At the top of a ladder's left stile, one part must close the tube, hold the top rung's end and keep the ladder off the wall. Datum: stile axis and the part's underside.

- Tube: 34.4 mm outside, 1.2 mm wall, top end at 26 mm. It has a 4.1 mm hole at 17 mm on the wall side.
- Rung: starts 27.8 mm out, 37 x 23 mm inside, floor at 2.5 mm. Its 4.1 mm holes are 45 mm in (front, height 14) and 38 mm in (rear, height 9). Its box reaches 20 mm toward the wall and up to 27 mm.
- Wall pad: rubber, 12.7 mm thick at its middle, on a 41 x 22 x 16 mm plug with a 7.8 mm nub on its underside, 10 mm in.
- The ladder leans 15° from upright, and the rung must clear the wall by 35 mm.
- Loads: 1,420 N down from the rung, 270 N from the wall.
- 50,000 a year.

The wall lies to one side of the rung, so this part is handed and the right one needs its own tool. Everything goes into one injection moulding in PA6-GF30.

A horn reaches 60 mm from the stile's axis toward the wall. With the pad on it, the rung's rear top edge clears the wall by 48 mm. The horn is hollow, with walls that thicken inward from 1.9 mm at the mouth. Its mouth, 40 x 21 mm, squeezes the pad's plug by half a millimetre a side, and a hole in its underside takes the nub. The hollow also lets a rivet tool reach the tube's hole through the horn.

The cap is domed and cored to a 3 mm wall. Sixteen ribs seat the tube round its side and over its end, where they bear at about 35 MPa under 1,420 N. A solid cap would sink and cool slowly.

CAD program (CadQuery, mm):

```python
"""Top bracket left. A domed cap with a hollow horn toward the wall."""

from math import hypot, radians, sqrt, tan
import cadquery as cq

TOP = 10  # number of the top rung
STACK = 28.5  # height of the brackets below this one; here it only sets the draft up to the crown
DRAFT = 0.6
FIT = 0.1
BASE_D = 68
TUBE_STEP = 2.1  # in radius
RUNG_H = 26
RUNG_Z = 14
RUNG_WALL = 1.5
RIVET_X = 45  # from the rung's end
REAR_X, REAR_DROP = 38, 5  # the rivet in the rung's back wall: from the rung's end, and below the front rivet
RIVET_HOLE = 4.1
LONG_GRIP = 7.2
COLLAR_WALL, NECK_L, NECK_W, NECK_BLEND, EDGE_R = 4, 4.5, 41, 12, 1
TUBE_TOP = 26  # where the tube's end meets the ribs
SPIGOT_L, SPIGOT_W, SPIGOT_H = 53, 36.8, 22.7
SPIGOT_Z = RUNG_Z + RUNG_H / 2 - RUNG_WALL - SPIGOT_H
ROOM_L, ROOM_W, ROOM_H, ROOM_R, NECK_WALL = 50, 29.4, 23, 1.2, 2.5
NECK_SIDE = 4  # the neck's side walls carry the rung's twist
CAP_H, CAP_RISE = 31, 4
HORN_W, HORN_H, HORN_L, HORN_Z = 45, 26, 60, 17
HORN_WALL, HORN_R = 2.5, 2
CAP_WALL, CAP_RIBS, CAP_RIB = 3, 16, 2.2
NUB_D, NUB_IN = 8, 10
SLOPE = tan(radians(DRAFT))


def tube_r(n):
    return BASE_D / 2 - TUBE_STEP * max(n - 2, 0)


collar_r = tube_r(TOP - 1) + COLLAR_WALL
shoulder = collar_r + NECK_L  # from the stile's axis to the end of the rung


def drafted(outline, height):
    """A prism that narrows away from its plan."""
    return cq.Workplane(obj=cq.Solid.makeLoft([outline(0), outline(height)], True))


def collar_plan(z):
    """Collar and neck at height z, with the blends between them."""
    inset = z * SLOPE
    r, end, half_w = collar_r - inset, shoulder - inset, NECK_W / 2 - inset
    blend_y = NECK_W / 2 + NECK_BLEND
    blend_x = sqrt((collar_r + NECK_BLEND) ** 2 - blend_y**2)
    k = r / hypot(blend_x, blend_y)
    return (
        cq.Workplane("XY", origin=(0, 0, z))
        .moveTo(end, -half_w)
        .lineTo(end, half_w)
        .lineTo(blend_x, half_w)
        .tangentArcPoint((k * blend_x, k * blend_y), relative=False)
        .threePointArc((-r, 0), (k * blend_x, -k * blend_y))
        .tangentArcPoint((blend_x, -half_w), relative=False)
        .close()
        .val()
    )


def neck_room_plan(z):
    """The hollow in the neck at height z, between the collar and the end wall."""
    inset = z * SLOPE
    r, end = collar_r + inset, shoulder - NECK_WALL - inset
    half_w = NECK_W / 2 - NECK_SIDE - inset
    corner_y = NECK_W / 2 - NECK_SIDE - ROOM_R
    outer_x = shoulder - NECK_WALL - ROOM_R
    inner_x = sqrt((collar_r + ROOM_R) ** 2 - corner_y**2)
    k = r / hypot(inner_x, corner_y)
    return (
        cq.Workplane("XY", origin=(0, 0, z))
        .moveTo(end, -corner_y)
        .lineTo(end, corner_y)
        .tangentArcPoint((outer_x, half_w), relative=False)
        .lineTo(inner_x, half_w)
        .tangentArcPoint((k * inner_x, k * corner_y), relative=False)
        .threePointArc((r, 0), (k * inner_x, -k * corner_y))
        .tangentArcPoint((inner_x, -half_w), relative=False)
        .lineTo(outer_x, -half_w)
        .tangentArcPoint((end, -corner_y), relative=False)
        .close()
        .val()
    )


def crown_mid(top, rim_r, rim_z):
    """A point halfway out on the arc that is level at the axis and ends at the rim."""
    rise = top - rim_z
    radius = (rim_r**2 + rise**2) / (2 * rise)
    return rim_r / 2, top - radius + sqrt(radius**2 - rim_r**2 / 4)


def rounded_prism(width, height, radius):
    plan = cq.Sketch().rect(width, height).vertices().fillet(radius)
    return cq.Workplane("XY").placeSketch(plan).extrude(HORN_L, taper=DRAFT)


# Collar, neck and spigot; origin on the stile's axis at the underside, +x toward the rung
collar = (
    drafted(collar_plan, CAP_H)
    .faces("|Z")
    .edges(cq.selectors.BoxSelector((-shoulder, -shoulder, -1), (shoulder - 1, shoulder, CAP_H + 1)))
    .fillet(EDGE_R)
)
spigot = (
    cq.Workplane("XY", origin=((shoulder + SPIGOT_L) / 2, 0, SPIGOT_Z))
    .rect(shoulder + SPIGOT_L, SPIGOT_W)
    .extrude(SPIGOT_H, taper=DRAFT)
)

# The hollow in neck and spigot, open below
room_l = 1 + NECK_WALL + ROOM_L
spigot_room = (
    cq.Workplane("XY", origin=(shoulder + ROOM_L - room_l / 2, 0, 0))
    .rect(room_l, ROOM_W)
    .extrude(ROOM_H, taper=DRAFT)
)
neck_room = drafted(neck_room_plan, CAP_H - NECK_WALL)

rivets = (
    cq.Workplane("XZ", origin=(shoulder, 0, 0))
    .pushPoints([(RIVET_X, RUNG_Z), (REAR_X, RUNG_Z - REAR_DROP)])
    .circle(RIVET_HOLE / 2)
    .extrude(NECK_W, both=True)
)

horn_bore = (
    rounded_prism(HORN_W - 2 * HORN_WALL, HORN_H - 2 * HORN_WALL, HORN_R)
    .rotate((0, 0, 0), (1, 0, 0), 180)
    .translate((0, 0, HORN_L))
)
horn = (
    rounded_prism(HORN_W, HORN_H, 2 * HORN_R)
    .cut(horn_bore)
    .rotate((0, 0, 0), (1, 0, 0), -90)
    .translate((0, 0, HORN_Z))
)

# cored between ribs that seat the tube
inside = collar_r - CAP_WALL
crown_r, crown_z = inside - STACK * SLOPE, CAP_H - CAP_WALL
crown_top = crown_z + CAP_RISE
rib = (
    cq.Workplane("XY")
    .rect(2 * CAP_WALL, CAP_RIB)
    .extrude(CAP_H, taper=DRAFT)
    .rotate((0, 0, 0), (1, 0, 0), 180)
    .val()
)
ribs = (
    cq.Workplane("XY", origin=(0, 0, CAP_H))
    .polarArray(tube_r(TOP) + 1, 180 / CAP_RIBS, 360, CAP_RIBS)
    .eachpoint(lambda loc: rib.moved(loc))
)
hollow = (
    cq.Workplane("XZ")
    .moveTo(0, 0)
    .lineTo(inside, 0)
    .lineTo(crown_r, crown_z)
    .threePointArc(crown_mid(crown_top, crown_r, crown_z), (0, crown_top))
    .close()
    .revolve(360, (0, 0, 0), (0, 1, 0))
    .cut(ribs)
)
tube_seat = (
    cq.Workplane("XY")
    .circle(tube_r(TOP) + FIT + TUBE_TOP * SLOPE)
    .extrude(TUBE_TOP, taper=DRAFT)
)

dome_r = collar_r - 2 * EDGE_R
dome = (
    cq.Workplane("XZ")
    .moveTo(0, CAP_H)
    .lineTo(dome_r, CAP_H)
    .threePointArc(crown_mid(CAP_H + CAP_RISE, dome_r, CAP_H), (0, CAP_H + CAP_RISE))
    .close()
    .revolve(360, (0, 0, 0), (0, 1, 0))
)

wall_rivet = (
    cq.Workplane("XZ", origin=(0, collar_r, HORN_Z))
    .circle(RIVET_HOLE / 2)
    .extrude(LONG_GRIP)
)
nub_hole = (
    cq.Workplane("XY", origin=(0, HORN_L - NUB_IN, 0))
    .circle(NUB_D / 2)
    .extrude(HORN_Z)
)

result = (
    collar.union(spigot)
    .union(horn)
    .union(dome)
    .cut(spigot_room)
    .cut(neck_room)
    .cut(rivets)
    .cut(hollow)
    .cut(tube_seat)
    .cut(wall_rivet)
    .cut(nub_hole)
)
```
